Two upright side plates form the bracket that joins a backhoe's boom to its swing pivot. This is one of them.

Datum: x ahead of the swing axis, z up from the lower end of the pivot's sleeve, which is 277 mm long.

- Boom hinge: a bush 50 mm outside at x 135, z 51.
- Boom cylinder: bushes 40 mm outside at x 122, z 296 (deep digging) and x 77, z 347 (shallow).
- Three cross plates join it to the sleeve. They reach from x -42 to 62, at z 6, 96 and 255, each 10 mm thick.
- Fixed lugs lie above and below the sleeve. Stay above z = -4, and ahead of x = 45 from z = 281 up.
- The cylinder pushes with up to 57 kN or pulls with 42 kN, shared by both plates.
- Outdoors; 2,000 a year.

The upper lug shapes this plate. Behind x = 47 it stops level with the sleeve's top, under the lug, and ahead of that it rises to z = 394 to reach both cylinder holes. One flat plate then covers hinge, cylinder and sleeve, with no joint between them.

It is laser-cut from 10 mm S355. The step is the weak place, 136 mm wide. With the cylinder in the upper hole, 70 mm higher, half its push would give 28,300 x 70 / 30,800 = 64 MPa there if it lay level. With the boom raised it leans up 38 degrees, and its line passes 78.5 mm from the section's middle. That gives 28,300 x 78.5 / 30,800 = 72 MPa of bending and 28,300 x sin 38° / 1,360 = 13 MPa of compression, 85 MPa in all, a quarter of the steel's yield. The lower hole, 19 mm above the step, leaves only 96 mm of plate, but the same sum gives 75 MPa there.

Ten millimetres is short for a pin to bear on, so the three holes are cut for welded bushes, 0.4 mm over the bush's size. The upper hole leaves 10 mm of plate behind its bush. The rear edge, at x = -45, stands 3 mm past the cross plates. The lower front corner has a 40 mm radius.

The model, in OpenSCAD:

```openscad
// Swing cheek, drawn flat: x is as in the brief, y is the brief's z plus 299, and the thickness is along z.

$fn = 96;

PLATE = 10;
SOCKET = [50, 50, 4];
SAG = 1;
SEAT_FIT = 0.4;  // a welded bush in its cut hole
PIN_BUSH = [40, 21];  // diameter, length
HINGE_BUSH = [50, 16];
WHEEL_Z = 255;
FRONT_SOCKET_Z = WHEEL_Z - SAG;
LOWER_LUG_Z = FRONT_SOCKET_Z + SOCKET[1] / 2;
UPPER_LUG_Z = 582;
BEARING_BUSH = [38, 40, 46, 4];
SLEEVE_Z = LOWER_LUG_Z + HINGE_BUSH[1] + BEARING_BUSH[3];
SLEEVE_L = UPPER_LUG_Z - 2 - BEARING_BUSH[3] - SLEEVE_Z;
CHEEK_REAR = -45;
CHEEK_STEP = 47;
CHEEK_FRONT = 183;
CHEEK_TOP = 693;
BOOM_PIVOT = [135, 350];
DEEP_HOLE = [122, 595];
SHALLOW_HOLE = [77, 646];

eps = 0.01;

function xy(c) = [c[0], c[1]];
function unit(v) = v / norm(v);

// The arc that rounds a square corner c, between its neighbours a and b.
function corner_arc(a, c, b, steps = $fn / 4) =
    let (
        r = c[2],
        u = unit(xy(a) - xy(c)),
        v = unit(xy(b) - xy(c)),
        centre = xy(c) + r * (u + v)
    )
    [for (i = [0 : steps])
        let (t = 90 * i / steps)
        centre - r * (v * cos(t) + u * sin(t))];

// A flat piece: square corners [x, y, radius] and holes [x, y, diameter].
module plate(t, corners, holes = []) {
    n = len(corners);
    difference() {
        linear_extrude(t)
            polygon([for (i = [0 : n - 1])
                each corner_arc(corners[(i + n - 1) % n], corners[i], corners[(i + 1) % n])]);
        for (h = holes)
            translate([h[0], h[1], -eps])
                cylinder(d = h[2], h = t + 2 * eps);
    }
}

top = SLEEVE_Z + SLEEVE_L;
bush = PIN_BUSH[0] + SEAT_FIT;

plate(
    PLATE,
    [
        [CHEEK_REAR, SLEEVE_Z, 5],
        [CHEEK_FRONT, SLEEVE_Z, 40],
        [CHEEK_FRONT, CHEEK_TOP, 8],
        [CHEEK_STEP, CHEEK_TOP, 8],
        [CHEEK_STEP, top, 5],
        [CHEEK_REAR, top, 5]
    ],
    [
        [each BOOM_PIVOT, HINGE_BUSH[0] + SEAT_FIT],
        [each DEEP_HOLE, bush],
        [each SHALLOW_HOLE, bush]
    ]
);
```
